In a small vacuum cleaner's dust box, clean air passes from a removable filter tray into a port in the box's wall. This seal closes the gap between the two, so that no dusty air gets round the filters.

- The port is 32 mm wide and 7.5 mm high. Measure heights from its lower edge.
- The tray's wall has a notch from 0.2 mm up to the tray's rim at 9.3 mm. It is 32 mm wide at its foot and widens to 33 mm at the rim.
- Above the rim, the lid's own foam closes everything off.
- Tray and wall are parallel, about 1.05 mm apart. The tray is lowered in from above and is held forward only by two plain ribs.
- Up to 2 kPa of suction; fine dust; glued to the tray, and taken out with it for cleaning.
- 60,000 a year.

The lid already seals the top, so a full ring isn't needed. A U is enough: one strip under the port and one up each side, ending flush with the tray's rim so that the lid's foam meets it.

Soft foam suits the job because only two plain ribs push the tray forward; a firm rubber would push it back and open the gap. At 1.5 mm thick in a 1.05 mm gap, it is squeezed by about 30%. That presses it tight to both faces and still lets the tray slide down past the wall. So small a squeeze leaves open cells open, so the foam must be a closed-cell one to stop fine dust.

The strips are 3.5 mm wide, which makes the seal 39 mm wide and 12.8 mm high overall. The opening matches the port's 32 mm, so no foam hangs in front of the port. The notch is wider towards the rim, so up to 0.5 mm of each side strip has no tray behind it there; the other 3 mm is glued and squeezed. Its lower corners have a 1 mm radius, where a sharp cut would start to tear when the tray is handled. The shape is flat and even in thickness, so a steel-rule die cuts it from sheet in one stroke.

The part in build123d (millimetres):

```python
"""Tray seal. A U round the port, between the filter tray and the box's wall: no dusty air passes the filters by.
Drawn flat: Y is the height, with the port's lower edge at Y = 56.5 and the tray's rim at Y = 65.8; Z is the thickness."""

from build123d import *

DRAFT = 0.6
TRAY_SEAL_T = 1.5
CURB_Z = 65.8
OUTLET = (34, 56.5, 66, 64)


def outline(*corners, r=0):
    """A polygon. A third number on a corner rounds it; r rounds the others."""
    turning = sum(a[0] * b[1] - b[0] * a[1] for a, b in zip(corners, corners[1:] + corners[:1]))
    with BuildSketch() as s:
        Polygon(*[c[:2] for c in (corners if turning > 0 else corners[::-1])], align=None)
        for c in corners:
            if radius := c[2] if len(c) > 2 else r:
                fillet(s.vertices().sort_by_distance((*c[:2], 0))[0], radius)
    return s.sketch


def rect(x0, y0, x1, y1, r=0):
    return outline((x0, y0), (x1, y0), (x1, y1), (x0, y1), r=r)


def prism(sketch, start, end, angle=DRAFT, on=Plane.XY):
    """The sketch extruded from start to end, narrowing by the draft angle as it goes."""
    solids = []
    for face in sketch.faces():
        solid = Solid.extrude(face.moved(Pos(0, 0, start)), (0, 0, end - start))
        if angle:
            sides = [f for f in solid.faces() if abs(f.normal_at().Z) < 0.5]
            solid = solid.draft(sides, Plane((0, 0, start), z_dir=(0, 0, end - start)), angle)
        solids.append(solid.moved(on.location))
    return solids


def pad(sketch, start, end, angle=DRAFT, on=Plane.XY):
    add(prism(sketch, start, end, angle, on))


x0, z0, x1, _ = OUTLET
with BuildPart() as p:
    pad(rect(x0 - 3.5, z0 - 3.5, x1 + 3.5, CURB_Z) - rect(x0, z0, x1, CURB_Z + 2, 1), 0, TRAY_SEAL_T, 0)

result = p.part
```
